Needed: 20,000 motor pinions a year, each driving the first stage of a small planetary gearbox.
- Shaft: hardened steel, 3.175 mm h5, plain, with 7.9 mm free behind its tip.
- Mates: three planets of 17 teeth, module 0.5, 20°, shift 0.1, 3.5 mm wide, 7.2 mm off the axis. The fixed ring has 46 teeth and the stage must give 5.18:1.
- From the planets' front face, the shaft's tip lies 0.4 mm back. A carrier turns 0.1 mm ahead of that face, and the shaft can move 0.3 mm endwise.
- A washer of 7.5 mm bore surrounds the shaft 3.6 mm behind the planets' front face.
- Stall torque 0.2 N m, in both directions.

The stage ratio asks for 11 teeth, and at module 0.5 little metal is left round a 3.175 mm shaft. A profile shift of 0.34 suits the 7.2 mm centre distance and lifts the roots to 4.59 mm diameter, which leaves a wall of 0.7 mm. A key or cross pin would cut through that, so the pinion is pressed on.

The bore is 3.16 mm, honed to H5, for 0.005 to 0.015 mm of interference. I estimate that the loosest pair holds 0.5 N m, and that the tightest strains the roots to about 990 MPa. Hence 42CrMo4, hobbed from bar and tempered to 45 HRC: tough more than hard.

It is 5.5 mm long, more than the mesh needs, for grip. The tips reach 6.84 mm and pass through the washer. Both ends have 0.3 mm lead-ins on teeth and bore, so it can go on either way round.

CAD program (build123d, mm):

```python
"""Pinion. z = 0 is its front end, flush with the shaft's tip and 0.4 mm behind the planets' front face; +z runs toward the motor."""

from math import acos, cos, degrees, pi, radians, sin, tan
from build123d import *

LEAD_IN = 0.3
MODULE, PRESSURE_ANGLE = 0.5, 20
THINNING = 0.04  # off each tooth: 0.08 of backlash in a mesh
ROOT_FILLET = 0.15
RING = (46, 0)
FAST_SUN = (11, 0.34)
PINION_L = 5.5
PINION_BORE = 3.16  # honed to H5 and pressed on the h5 journal


def polar(r, angle):
    return r * cos(radians(angle)), r * sin(radians(angle))


def tip_radius(gear):
    return MODULE * (gear[0] / 2 + gear[1] + 1)


def root_radius(gear):
    return tip_radius(gear) - 2.25 * MODULE


def gear_outline(gear, root_r=None, tip_r=None, thinning=THINNING):
    """Involute teeth, the first on +x, as a sketch."""
    teeth, shift = gear
    root_r, tip_r = root_r or root_radius(gear), tip_r or tip_radius(gear)
    alpha, pitch = radians(PRESSURE_ANGLE), 360 / teeth
    base_r = MODULE * teeth / 2 * cos(alpha)

    def half_tooth(r):
        roll = acos(min(1, base_r / r))
        return degrees((pi / 2 + 2 * shift * tan(alpha) - thinning / MODULE) / teeth + tan(alpha) - alpha - tan(roll) + roll)

    foot_r = root_r if gear == RING else max(base_r, root_r + ROOT_FILLET)
    radii = [foot_r + (tip_r - foot_r) * (k / 4) ** 1.5 for k in range(5)]
    with BuildSketch(mode=Mode.PRIVATE) as sketch:
        with BuildLine():
            for middle in (k * pitch for k in range(teeth)):
                rising, falling = ([polar(r, middle + side * half_tooth(r)) for r in radii] for side in (-1, 1))
                Spline(*rising)
                ThreePointArc(rising[-1], polar(tip_r, middle), falling[-1])
                Spline(*falling[::-1])
                gap = falling[0], polar(root_r, middle + pitch / 2), polar(foot_r, middle + pitch - half_tooth(foot_r))
                ThreePointArc(*gap)
        make_face()
    return sketch.sketch


def lead_in(r, z, side, inward, land=0):
    """The ring that a chamfer takes off the edge at radius r on the face z. side: 1 for tooth tips, -1 for a bore; inward: the way into the piece along z."""
    start, past, deep = r - side * (LEAD_IN + land), r + side * LEAD_IN, z + inward * LEAD_IN
    with BuildPart(mode=Mode.PRIVATE) as ring:
        with BuildSketch(Plane.XZ):
            with BuildLine():
                slope = [(r - side * land, deep), (past, deep)] if land else [(past, deep + inward * LEAD_IN)]
                Polyline((start, z), *slope, (past, z), close=True)
            make_face()
        revolve(axis=Axis.Z)
    return ring.part


gear = FAST_SUN
width = PINION_L
bore = PINION_BORE
land = 0

with BuildPart() as part:
    extrude(gear_outline(gear), amount=width, dir=(0, 0, 1))
    Hole(bore / 2)
    for z, inward in ((0, 1), (width, -1)):
        add([lead_in(tip_radius(gear), z, 1, inward, land), lead_in(bore / 2, z, -1, inward, land)], mode=Mode.SUBTRACT)

result = part.part
```
